In a 200 V servo motor, each stator slot holds one side of a copper coil. This part keeps the wire off the earthed steel.

Datum: motor axis and the ends of the 144 mm steel stack.

- The slot is 8.4 mm wide at 55 mm from the axis and widens outward between straight flanks. Its round bottom has a 6 mm radius centred 69 mm from the axis.
- A flat wedge, 7.7 wide and 1 thick, closes the slot between 55 and 56 mm from the axis, inside this part.
- The wire runs straight for 4.5 mm beyond each end of the stack, then bends.
- 74 mm² of copper must go into a slot of about 200 mm², drawn in from the bore.
- Winding temperature class F, 155 °C; varnished afterwards.
- The stamped sheet edges are sharp.
- 72,000 a year.

The part must insulate, survive wire being dragged over it, and take little room from the copper. I choose a class F laminate, polyester film faced with aramid paper, 0.25 mm thick. The film holds the voltage and the paper takes the rubbing and soaks up varnish.

It is a strip about 46 mm wide, cut with a rule die and formed hot to a U that follows the slot with 0.05 mm of clearance. The legs reach in to 55.1 mm from the axis, so the wedge lies between them and traps them. They leave 7.8 mm there for a wedge of 7.7.

The strip is 152 mm long. That puts 4 mm beyond each end of the stack, where a stamped edge could otherwise cut the enamel, and still ends before the wire starts to bend at 4.5 mm. A longer end would be creased by the bend.

The part in build123d (millimetres):

```python
"""Slot liner. z is the motor's axis; z = 0 is the liner's own end, 4 mm outside the stack, which lies from z = 4 to 148."""

import math
from build123d import *

STACK_L = 144
SLOTS = 24
SLOT_TOP = 55
SLOT_CENTRE = 69
SLOT_R = 6
LINER_T, LINER_PLAY, LINER_CUFF = 0.25, 0.05, 4
LINER_L = STACK_L + 2 * LINER_CUFF


def slot_outline(inset, top=SLOT_TOP):
    """A pear-shaped stator slot on +x, between teeth with parallel flanks."""
    lean, radius = math.radians(180 / SLOTS), SLOT_R - inset
    x, y = SLOT_CENTRE - radius * math.sin(lean), radius * math.cos(lean)
    neck = y - (x - top) * math.tan(lean)
    with BuildSketch() as slot:
        with BuildLine():
            Polyline((x, y), (top, neck), (top, -neck), (x, -y))
            ThreePointArc((x, -y), (SLOT_CENTRE + radius, 0), (x, y))
        make_face()
    return slot.sketch


with BuildPart() as liner:
    with BuildSketch():
        add(slot_outline(LINER_PLAY, SLOT_TOP + 0.1))
        add(slot_outline(LINER_PLAY + LINER_T, SLOT_TOP - 1), mode=Mode.SUBTRACT)
    extrude(amount=LINER_L)

result = liner.part
```
